The generator on our mower's deck needs a cover over its front and top. Two side sheets already exist; their inner faces are 217 mm apart. Datum: generator axis on the deck's top face, x rearward. The generator's fins reach 60 mm from the axis and its top is 155 mm up. It slides up to 15 mm rearward to tension its belt. The engine's fuel tank ends at x −74, and a bulkhead comes as near as x 108. About 260 mm of height is free. Leads arrive from the rear and need room above the generator. Tie saddles for leads, each held by one M4 screw, belong at x 70, y 75 under the top and at y −85, z 165 on the front. The generator gives off heat, and grass and rain fall from above. The whole cover lifts off for belt work. 400 a year.

Front and top can be one sheet with a single bend. I leave the rear open, since the leads enter there and warm air can leave.

The front wall's outer face is at x −65: 9 mm behind the tank, with 3.5 mm between its inner face and the fins. The top runs to x 80, past the fins when the generator is slid fully out at x 75. It lies 215 mm above the deck, so almost 60 mm remains over the generator for the leads and their saddle. The front wall's foot stops 7 mm above the deck.

The sheet carries only itself and the pull of some cables, so 1.5 mm DC01 is enough. It is 217 mm wide and fits between the side sheets, to which it is welded. The bend has a 2 mm inner radius. Two 4.5 mm holes take the saddles' screws. It is laser cut, and powder coated after welding.

The model, in build123d:

```python
"""Generator cover. Here x = 0 lies 220 mm ahead of the generator's axis, so x is the brief's x + 220; y and z are the brief's."""

from build123d import *

BACK = (1, 0, 0)
CLEAR = {3: 3.4, 4: 4.5, 5: 5.5, 6: 6.6, 8: 9, 10: 11}
SKIN = 1.5
THICK = 5
HOOD_BEND = 2
COVER_X = (155, 300)
COVER_Y = 110
COVER_H = 215
SADDLE = (290, 75)
ENGINE_SADDLE = (COVER_X[0], -85, 165)


def fold(points, thickness, radius, plane):
    """The section of a bent sheet, from its middle line; one inner radius, or one for each bend."""
    radii = radius if isinstance(radius, tuple) else [radius] * (len(points) - 2)
    with BuildSketch(plane) as sketch:
        with BuildLine():
            FilletPolyline(*points, radius=[r + thickness / 2 for r in radii])
        trace(line_width=thickness)
    return sketch.sketch


front, top = COVER_X[0] + SKIN / 2, COVER_H - SKIN / 2
with BuildPart() as part:
    extrude(fold([(front, THICK + 2), (front, top), (COVER_X[1], top)], SKIN, HOOD_BEND, Plane.XZ), COVER_Y - SKIN, both=True)
    with Locations((*SADDLE, top), Plane((front, *ENGINE_SADDLE[1:]), z_dir=BACK)):
        Cylinder(CLEAR[4] / 2, SKIN, mode=Mode.SUBTRACT)

result = part.part
```
